Halfway along a survey drone's battery bay, one frame in each of 60 drones a year must keep the hull's shape and pass about 77 N a side from the floor to the hull's walls in a 3 g pull-up. From the centreline and the hull's side seam, z up, the inside is 159 mm to each side at the seam, 147 at z = 92 and 130 at the top, z = 198, with the floor at z = −8.7 and the corners rounded to about 13 mm at the top and 8 mm at the floor. Two 10 mm square longerons lie on the floor at x = ±100, and the battery tray's top is at z = 5.4; a pair of packs 177 mm wide stands across the frame from z = 10.5, slides fore and aft, and lifts out through the roof, where a 232 mm wide hatch surround reaches 9.1 mm below the outside. Leads pass each side between x = 122 and 133, z = 63 and 103.

The frame is flat, so it is laser-cut from 4 mm birch plywood, with the face grain across the hull, and varnished. It glues well to the hull and the longerons.

The packs must slide through it and lift out, so it is a U, open at the top. The opening is 188 mm wide and leaves 5.5 mm on each side of the packs. Its sill is level with the tray at z = 5.4, so nothing catches a pack.

A 19 × 56 mm window on each side takes the leads. It leaves 24 mm of wood inside and over 7 mm outside. On its way out to the wall the load crosses the 65 mm of wood below the window, where 77 N gives about 0.3 MPa of shear.

The sill is the weak spot, as it is only 14.1 mm deep. The longerons load it 59 mm inside the walls: 77 N × 59 mm = 4.5 N m, which on 4 × 14.1² / 6 = 133 mm³ gives about 34 MPa if the sill bends alone. At its ends it is weaker still: from the inner corner of each longeron's notch to the rounded corner of the opening there is only 7.7 mm of wood, and 4 × 7.7² / 6 = 39.5 mm³ gives about 115 MPa. Birch plywood bears about 40 MPa on edge along its face grain, so as drawn the frame misses its load there. The floor glued under the sill and the roof's edges help, but are not counted.

The frame must therefore be cut to the same outline from 4 mm aluminium 5052-H32, which yields at about 160 MPa and adds about 170 g. It must be roughened where it is glued, its edges rounded off and its windows lined, so that they cut no pack or lead. The margin is still thin, so the first glued hull must bear 77 N on each longeron at this frame before it flies.

Notches of 10.2 mm fit over the longerons with room for glue. At the top the frame is cut back to 9.2 mm below the hull's outside over a width of 234 mm, which clears the hatch surround, while its outer corners still reach the roof.

CAD program (OpenSCAD, mm):

```openscad
// Front battery frame. The packs slide over its sill.
//
// Drawn flat: x from the centreline, y up from the side seam (the brief's z), with the thickness centred on z = 0.

$fn = 96;

BOND = 0.1;
KNEE_Y = 1460;
HULL_WALL = 1.2;
PAN_DEPTH = 10;
CHINE_R = 9;
SHOULDER_R = 14;
HALF_BEAM = 160;
// rows: station, half width at the seam, half width at the roof, roof height, shoulder radius
NOSE_ROW = [420, HALF_BEAM, 129, 190, SHOULDER_R];
KNEE_ROW = [KNEE_Y, HALF_BEAM, 132.5, 209, SHOULDER_R];
CREASE_TOP = [136, 188];  // the side's diagonal crease ends at this half width and height
FLOOR = HULL_WALL - PAN_DEPTH + BOND;  // what is bonded into a pan stands on this level
PLY = 4;
BATTERY_FRAME_Y = 940;
LONGERON = 10;
LONGERON_X = 100;
SIDE_WINDOW = [118, 137, 56, 112];  // the window for the leads: x and height, from and to
TRAY_Z = FLOOR + LONGERON + BOND;
HATCH_HALF = 110;
HATCH_LEDGE = 16;
HATCH_FRAME_HALF = 116;
HATCH_FRAME_T = 1.2;
COAMING_T = 6.5;
HATCH_FRAME_TOP = -HULL_WALL - COAMING_T - 2 * BOND;

function unit(v) = v / norm(v);
function between(a, b, share) = a + (b - a) * share;

// The points of a corner at p, rounded to r; the outline runs anticlockwise.
function corner(p, before, after, r, steps = 24) =
    r == 0 ? [p] :
    let (
        a = unit(before - p),
        b = unit(after - p),
        half = acos(a * b) / 2,
        centre = p + unit(a + b) * r / sin(half),
        first = p + a * r / tan(half) - centre,
        start = atan2(first.y, first.x),
        turn = 180 - 2 * half
    )
    [for (i = [0:steps]) centre + r * [cos(start + turn * i / steps), sin(start + turn * i / steps)]];

// A closed outline through [x, y, corner radius].
module rounded(points) {
    n = len(points);
    spots = [for (p = points) [p.x, p.y]];
    polygon([for (k = [0:n - 1])
        each corner(spots[k], spots[(k + n - 1) % n], spots[(k + 1) % n], points[k][2])]);
}

// Shell and pan together, moved in by depth.
module closed_section(row, depth, crease) {
    w = row[1];
    wt = row[2];
    h = row[3];
    r = row[4];
    lean = (w - wt) / h;
    inward = depth * norm([1, lean]);
    half = [
        [w - inward, depth - PAN_DEPTH, CHINE_R - depth],
        [w - inward, 0, 0],
        [crease.x - inward, crease.y, 0],
        [wt + lean * depth - inward, h - depth, r - depth]
    ];
    rounded(concat(half, [for (k = [len(half) - 1:-1:0]) [-half[k].x, half[k].y, half[k][2]]]));
}

// The room inside the fuselage, between the wings.
module mid_section(share) {
    crease_foot = [HALF_BEAM + 4 * (NOSE_ROW[1] - NOSE_ROW[2]) / NOSE_ROW[3], -4];
    closed_section(between(NOSE_ROW, KNEE_ROW, share), HULL_WALL + BOND,
                   between(crease_foot, CREASE_TOP, share));
}

module rounded_rectangle(width, height, r) {
    offset(r = r) square([width - 2 * r, height - 2 * r], center = true);
}

share = (BATTERY_FRAME_Y - NOSE_ROW[0]) / (KNEE_Y - NOSE_ROW[0]);
sill = TRAY_Z + PLY;
roof = between(NOSE_ROW, KNEE_ROW, share)[3];
top = roof + 40;  // open top
inner = SIDE_WINDOW[0];
outer = SIDE_WINDOW[1];
low = SIDE_WINDOW[2];
high = SIDE_WINDOW[3];

linear_extrude(height = PLY, center = true)
difference() {
    mid_section(share);

    // opening for the packs
    translate([0, (sill + top) / 2])
        rounded_rectangle(2 * (HATCH_HALF - HATCH_LEDGE), top - sill, 10);

    for (s = [-1, 1]) {
        // windows for the leads
        translate([s * (inner + outer) / 2, (low + high) / 2])
            rounded_rectangle(outer - inner, high - low, 6);

        // longeron notches
        translate([s * LONGERON_X, FLOOR])
            square([LONGERON + 2 * BOND, 2 * (LONGERON + BOND)], center = true);
    }

    // room for the hatch frame
    translate([0, roof])
        square([2 * HATCH_FRAME_HALF + 2, 2 * (HATCH_FRAME_T + BOND - HATCH_FRAME_TOP)], center = true);
}
```
